A deck-lift actuator on a mower pushes back on two upright ears, which stand on a shelf beside the frame's rim; this piece closes the ears' rear edges and ties them to the frame. Take the shelf's inner lower edge as datum: the ears, each 6 mm thick, start 1.5 and 32.5 mm outboard, and their pin is 50 mm up and 50 mm in front of this piece. The frame's rim begins 56 mm outboard, is 24 mm wide and 24 mm high, and its top is 20 mm up. The actuator pushes with 4,000 N, or 4,800 N when stalled, toward this piece and slightly upward. It works outdoors in rain and dust, and we need 1,000 a year.

The push acts high above the shelf, so the ears would rock backward on their feet. A plate across their backs, welded to both ears and to the frame, stops that. It is 6 mm S355, laser-cut flat.

At the inner edge it is 60 mm high, which covers the inner ear to above its pin. From there the top slopes down to the rim, and still backs the outer ear to about 45 mm.

The outboard end is a hook: a 20 mm high edge butts against the rim's side, and a tongue, 14.6 mm high at its root and 6 mm at its tip, lies 15 mm over its top. The hook sets the plate's height before welding, and gives the joint a weld on top of the rim as well as down its side. The free corners are rounded by 2 to 3 mm so that they hold paint.

The part in CadQuery (millimetres):

```python
"""Actuator gusset. It hooks over the wall's rim; X runs outboard and Y up from the shelf's inner lower edge."""

import cadquery as cq

FRAME_HALF = 550
RIM_Z = 470
WALL_FLANGE = 24
END_HALF = FRAME_HALF - WALL_FLANGE
LUG_T = 6
SHELF_X = 470
SHELF_Z = 450
GUSSET_TOP = 510

rim, top, lip = RIM_Z - SHELF_Z, GUSSET_TOP - SHELF_Z, END_HALF - SHELF_X
gusset = (
    cq.Workplane("XY")
    .polyline([(0, 0), (lip, 0), (lip, rim), (lip + 15, rim), (lip + 15, rim + 6), (12, top), (0, top)])
    .close()
    .extrude(LUG_T)
    .edges("|Z and (<X or >Y)")
    .fillet(3)
    .edges(cq.selectors.NearestToPointSelector((lip + 15, rim + 6, LUG_T / 2)))
    .fillet(2)
)

result = gusset
```
